A rod links the button of a self-closing tap to the piston and washer at the valve's lower end. Take the floor of the piston's washer cup as datum. Below it is a blind M5 hole, clear at 5.3 mm for the first 2 mm and threaded to 8.8. On it lies a rubber washer, 12 x 6 x 3 mm, that must not lift when water rushes past; the seat above it has an 8 mm bore, starting at 2.6 mm. Further up come a 6 mm guide with a 6 x 1.5 O-ring at 26 mm, and a second guide of 6.1 mm bore that ends at 57.6 mm or higher. The button's underside is at 65.6 mm, with a 5.5 mm hole 7.5 mm deep and a set screw at 69.1 mm, whose tip stops 2 mm from the axis. The rod goes in from below. A knock can put 150 N sideways at 72 mm. Quantity: 20,000 yearly, in water up to 65 °C.

A slim part that slides through a seal in warm water should be stainless. 303 turns well from bar, and the sealing length is ground to 5.95 mm.

The side knock settles the strength. With a lever of 14.5 mm above the guide, 150 x 14.5 / 20.7 mm³ = 105 MPa, well under the steel's yield of about 190.

At the lower end a 7.5 mm stud, threaded M5, screws into the piston until a 6.5 mm step lands on the cup's floor. A 7.5 mm collar sits 2.5 mm up, so it pinches the 3 mm washer by 0.5 mm and keeps it in its cup. The collar still passes into the 8 mm seat. Above it the rod drops to full stem size, which leaves 22 mm² for water.

The top end is 5.45 mm across with a tapered tip, so it passes the O-ring freely on the way in. Two flats, 4 mm apart, take the set screw, or a spanner when rod and piston are parted.

The part in FreeCAD (millimetres):

```python
"""Push rod."""

import math
import FreeCAD as App
import Part
from FreeCAD import Vector

ROD_THREAD = 5
THREAD_LEAD = 0.7
BREAK = 0.3
BORE_LEAD, LEAD_ANGLE = 0.6, 30  # lead-ins for the O-ring
SEAT_Z = -38
GUIDE_D = 6
CAP_Z = 14
CAP_DEPTH = 11
CAP_HOLE = 5.5
CAP_HOLE_L = 7.5
SCREW_Z = 14.5
SEAT_WASHER_T = 3
SEAT_BITE = 0.4
ROD_D, ROD_STUD, ROD_STEP_D, ROD_STEP, ROD_COLLAR_D, ROD_COLLAR = GUIDE_D - 0.05, 7.5, 6.5, 2.5, 7.5, 1
PIN_D, PIN_AF, PIN_FLATS = CAP_HOLE - 0.05, 4, 3.5  # the rod's top passes its O-ring freely; its flats take the set screw or a spanner
CUP_Z = SEAT_Z + SEAT_BITE - SEAT_WASHER_T
CEILING_Z = CAP_Z + CAP_DEPTH
ROD_L = CEILING_Z + CAP_HOLE_L - CUP_Z
PIN_FLATS_Z = CAP_Z + SCREW_Z - CUP_Z


def section(*outlines):
    """Half section of a round piece, from (diameter, height) corners."""
    points = [Vector(d / 2, 0, z) for outline in outlines for d, z in outline]
    return Part.Face(Part.makePolygon(points + points[:1]))


LEAD_OUT = 2 * BORE_LEAD * math.tan(math.radians(LEAD_ANGLE))
ROD_FOOT = [(ROD_THREAD - 2 * THREAD_LEAD, -ROD_STUD), (ROD_THREAD, THREAD_LEAD - ROD_STUD), (ROD_THREAD, 0),
            (ROD_STEP_D, 0), (ROD_STEP_D, ROD_STEP), (ROD_COLLAR_D, ROD_STEP)]
STEM_LOW, STEM_TOP = ROD_STEP + 2 * ROD_COLLAR, ROD_L - CAP_HOLE_L


def rod_head(stem):
    return [(PIN_D - 2 * LEAD_OUT, ROD_L), (PIN_D, ROD_L - 2 * BORE_LEAD), (PIN_D, STEM_TOP - BREAK), (stem, STEM_TOP - BREAK - BORE_LEAD),
            (stem, STEM_LOW), (ROD_COLLAR_D, ROD_STEP + ROD_COLLAR)]


rod = section([(0, -ROD_STUD)], ROD_FOOT, rod_head(ROD_D)[::-1], [(0, ROD_L)]).revolve(Vector(0, 0, 0), Vector(0, 0, 1), 360)
flats = [
    Part.makeBox(ROD_D, ROD_D, PIN_FLATS, Vector(x, -ROD_D / 2, PIN_FLATS_Z - PIN_FLATS / 2))
    for x in (-PIN_AF / 2 - ROD_D, PIN_AF / 2)
]

result = rod.cut(flats)
Part.show(result)
```
